Design the joint between a drone's arm and its folding landing leg; we need 8,000 a year. Measure from the motor's axis at the arm's flat underside.

The leg is a 16 mm tube on a 4.5 mm cross pin, 22 mm long, with an M3 button-head screw in each end. The pin lies 25.5 mm inboard and 13 mm down. Standing, the leg leans 21° outward. Its end reaches 9 mm past the pin, and a spring draws it that way. Pulled out 5 mm by hand, it must fold 111° inboard and stay there.

The arm is 6 mm thick, 26 wide at the motor and about 18 further in. Two M3 motor screws pass through it 6.7 mm inboard and 6.7 to either side; a third M3 hole lies 40 mm inboard. Keep clear of the motor's axis.

At the foot, 130 mm from the pin, a landing brings 140 N upward and 70 N across the arm. It works outdoors.

The side load is the hard one: 70 N at 130 mm is 9 N m. The leg has to swing between two cheeks, and these are only 1.55 mm thick, so the bracket is aluminium. A tilted socket with a hollow behind it is awkward to mill whole; at 8,000 a year I cast it in A356 and machine the top, socket and holes.

A landing pushes the leg outward, so the 21 mm long socket is closed on that side, with a 2.9 mm wall, and open inboard. Above the pin a 9 mm pocket takes the leg's end and stops it folding. Drawn out 5 mm, the end turns on an 8.9 mm radius inside a hollow of 9.2 mm. A shallower seat holds it when folded.

The pin's screw seats are 21.2 mm apart, less than the pin's length, so the screws can't pinch the cheeks. An ear under the motor, braced by a 5 mm strut, shares two of its screws.

The part in FreeCAD (millimetres):

```python
"""Leg bracket. Cast in aluminium, so that its thin cheeks bear a landing with drift.

Here z = 0 is the arm's top, so the underside that the brief measures from lies at z = -6. The motor's axis is at x = 0, and inboard is -x.

A standing leg leans on the socket's closed outer side. Its end bottoms in a pocket above the pin, whose outer wall keeps it from folding."""

import FreeCAD as App
import Part
from FreeCAD import Vector
from math import cos, pi, radians, sin, sqrt, tan

UP = Vector(0, 0, 1)
DOWN = Vector(0, 0, -1)
LEFT = Vector(1, 0, 0)
RIGHT = Vector(-1, 0, 0)
AFT = Vector(0, 1, 0)
SIDES = (1, -1)
ARM_T = 6
M3_CLEAR = 3.3
MOTOR_PCD = 19
MOTOR_HOLE = MOTOR_PCD / 2 * cos(pi / 4)
PIVOT_X, PIVOT_Z, SPLAY = -25.5, -19, 21
LEG_OVER = 9
FOLDED_SEAT = 5.5
SOCKET_D, SOCKET_BORE, SOCKET_L, SOCKET_BACK, ELBOW_D, ELBOW_BORE = 21, 16.2, 21, 0.5, 22.4, 18.4
BRACKET_END, BRACKET_SCREW_X, STRUT_T = -45, -40, 5
BRACKET_W, CHEEK_GAP, CHEEK_DEPTH = 19.6, 16.5, 8.8  # cast cheeks don't spring, so they stand clear of the leg
BRACKET_EAR_T, BRACKET_EAR_REACH = 4, 10.5
BRACKET_BOSS_D, BRACKET_BOSS_W, BRACKET_HEAD_D, BRACKET_HEAD_SEAT = 9, 24, 6.4, 10.6
PIVOT_HOLE = 4.8


def symmetric(half):
    """A closed outline from its +x half."""
    return [*half, *[(-p[0], *p[1:]) for p in reversed(half)]]


def two_sided(half):
    """A profile to be turned, from its upper half."""
    return [*half, *[(r, -z, *own) for r, z, *own in reversed(half)]]


def outline(points, radius=0):
    """A polygon with rounded corners; a third value gives a corner a radius of its own."""
    spots = [Vector(p[0], p[1], 0) for p in points]
    corners = []
    for i, (x, y, *own) in enumerate(points):
        spot = spots[i]
        r = own[0] if own else radius
        if r:
            before = (spots[i - 1] - spot).normalize()
            after = (spots[(i + 1) % len(spots)] - spot).normalize()
            half = before.getAngle(after) / 2
            middle = spot + (before + after).normalize() * (r / sin(half) - r)
            corners.append((spot + before * (r / tan(half)), middle, spot + after * (r / tan(half))))
        else:
            corners.append((spot,))
    edges = []
    for i, corner in enumerate(corners):
        edges.append(Part.LineSegment(corners[i - 1][-1], corner[0]).toShape())
        if len(corner) == 3:
            edges.append(Part.Arc(*corner).toShape())
    return Part.Face(Part.Wire(edges))


def prism(sketch, axis, start, end):
    """Extrudes a sketch along an axis; the sketch is drawn in the two other coordinates, in their order."""
    turn, way = {
        "x": (App.Rotation(Vector(1, 1, 1), 120), LEFT),
        "y": (App.Rotation(LEFT, 90), AFT),
        "z": (App.Rotation(), UP),
    }[axis]
    return sketch.transformed(App.Placement(way * start, turn).toMatrix()).extrude(way * (end - start))


def panel(u0, u1, v0, v1, radius=0):
    return outline([(u0, v0), (u1, v0), (u1, v1), (u0, v1)], radius)


def join(shape, *others):
    for other in others:
        shape = shape.fuse(other).removeSplitter()
    return shape


def boss(point, way, d, length):
    return Part.makeCylinder(d / 2, length, point, way)


def bore(shape, point, way, d, depth):
    return shape.cut(boss(point, way, d, depth))


def turned(profile):
    """Revolves (radius, height) points about z."""
    return outline(profile).rotated(Vector(0, 0, 0), LEFT, 90).revolve(Vector(0, 0, 0), UP, 360)


def leg_frame():
    return App.Placement(Vector(PIVOT_X, 0, PIVOT_Z), App.Rotation(AFT, -SPLAY))


def on_leg(across, down):
    """x and z of a point given from the cross pin, across the leg and down it."""
    p = leg_frame().multVec(Vector(across, 0, -down))
    return p.x, p.z


LEG_DOWN = Vector(sin(radians(SPLAY)), 0, -cos(radians(SPLAY)))
LEG_UP = LEG_DOWN * -1
EAR_SCREWS = [(-MOTOR_HOLE, side * MOTOR_HOLE) for side in SIDES]
HEEL, TOE = on_leg(-CHEEK_DEPTH, SOCKET_L), on_leg(SOCKET_D / 2 + SOCKET_BACK + 0.3, SOCKET_L)


def bracket_cheek():
    """The side view of the two cheeks, between which the leg swings."""
    under, ear = (BRACKET_END, PIVOT_Z - CHEEK_DEPTH), -ARM_T - BRACKET_EAR_T
    points = [under, (BRACKET_END, -ARM_T), (-9, -ARM_T), (-9, ear), (-15, ear), (-20, -13), (PIVOT_X, PIVOT_Z), on_leg(0, SOCKET_L), HEEL]
    points = [Vector(x, z, 0) for x, z in points]
    start, end, radius = points[-1], points[0], 19
    chord = end - start
    rise = radius - sqrt(radius**2 - (chord.Length / 2) ** 2)
    middle = (start + end) * 0.5 + Vector(chord.y, -chord.x, 0).normalize() * rise
    arch = Part.Arc(start, middle, end).toShape()
    return Part.Face(Part.Wire([*Part.makePolygon(points).Edges, arch]))


def bracket_strut():
    ear, outside = -ARM_T - BRACKET_EAR_T, SOCKET_D / 2
    return outline([(-5, ear), TOE, on_leg(outside - 1, SOCKET_L), on_leg(outside - 1, 11), (-9, -22, 1.5), (-9.5, ear)])


def on_socket(down, across=0):
    x, z = on_leg(across, down)
    return Vector(x, 0, z)


def bracket_body():
    """The bracket's outside: socket, cheeks, and an ear under the motor that a strut braces."""
    top, pivot, half, hub = -ARM_T, on_socket(0), BRACKET_W / 2, BRACKET_BOSS_D / 2
    elbow = Part.makeSphere(ELBOW_D / 2).common(Part.makeCylinder(ELBOW_D, BRACKET_W, Vector(0, 0, -half)))
    elbow = join(elbow, turned(two_sided([(0, BRACKET_BOSS_W / 2), (hub, BRACKET_BOSS_W / 2), (hub, half + 1.2), (hub + 1.5, half - 0.8)])))
    body = join(
        prism(bracket_cheek(), "y", -half, half),
        boss(on_socket(0, SOCKET_BACK), LEG_DOWN, SOCKET_D, SOCKET_L),  # thicker on the outer side, where the leg bears
        boss(on_socket(0, 0.6), LEG_UP, BRACKET_W - 0.2, LEG_OVER + 3),
    )
    body = body.cut(Part.makeBox(100, 100, 50, Vector(-75, -50, top)))
    body = join(
        body,
        boss(pivot, RIGHT, SOCKET_D - 0.4, PIVOT_X - BRACKET_END),
        elbow.transformed(App.Placement(pivot, App.Rotation(LEFT, -90)).toMatrix()),
        prism(panel(-12, -2.9, -BRACKET_EAR_REACH, BRACKET_EAR_REACH, 3), "z", top - BRACKET_EAR_T, top),
        prism(bracket_strut(), "y", -STRUT_T / 2, STRUT_T / 2),
    )
    for side in SIDES:
        body = bore(body, Vector(PIVOT_X, side * BRACKET_HEAD_SEAT, PIVOT_Z), Vector(0, side, 0), BRACKET_HEAD_D, 3)
    return body


def bracket_hollow(stock=0):
    """What the leg sweeps from standing to folded, and the room in which its end turns. The socket is cast with stock in it."""
    pivot, half, reach = on_socket(0), CHEEK_GAP / 2, 2 * SOCKET_L
    room = Part.makeSphere(ELBOW_BORE / 2).common(Part.makeBox(ELBOW_D, CHEEK_GAP, CHEEK_GAP, Vector(-ELBOW_D / 2, -half, -half)))
    return join(
        prism(outline([on_leg(0, 0), on_leg(0, reach), (PIVOT_X - reach, on_leg(0, reach)[1]), (PIVOT_X - reach, PIVOT_Z)]), "y", -half, half),
        prism(outline(symmetric([(half, PIVOT_Z), (half, PIVOT_Z + half, 4)])), "x", PIVOT_X - reach, PIVOT_X),
        boss(pivot, LEFT, CHEEK_GAP, FOLDED_SEAT),
        boss(pivot, LEG_DOWN, SOCKET_BORE - 2 * stock, reach),
        room.translated(pivot),
    )


bracket = bracket_body().cut(bracket_hollow())
bracket = bore(bracket, on_socket(0), LEG_UP, SOCKET_BORE, LEG_OVER)
bracket = bore(bracket, Vector(BRACKET_SCREW_X, 0, -ARM_T), DOWN, 3, 8)
for x, y in EAR_SCREWS:
    bracket = bore(bracket, Vector(x, y, -ARM_T), DOWN, M3_CLEAR, BRACKET_EAR_T)
bracket = bore(bracket, Vector(PIVOT_X, -BRACKET_BOSS_W, PIVOT_Z), AFT, PIVOT_HOLE, 2 * BRACKET_BOSS_W)

result = bracket.removeSplitter()
Part.show(result)
```
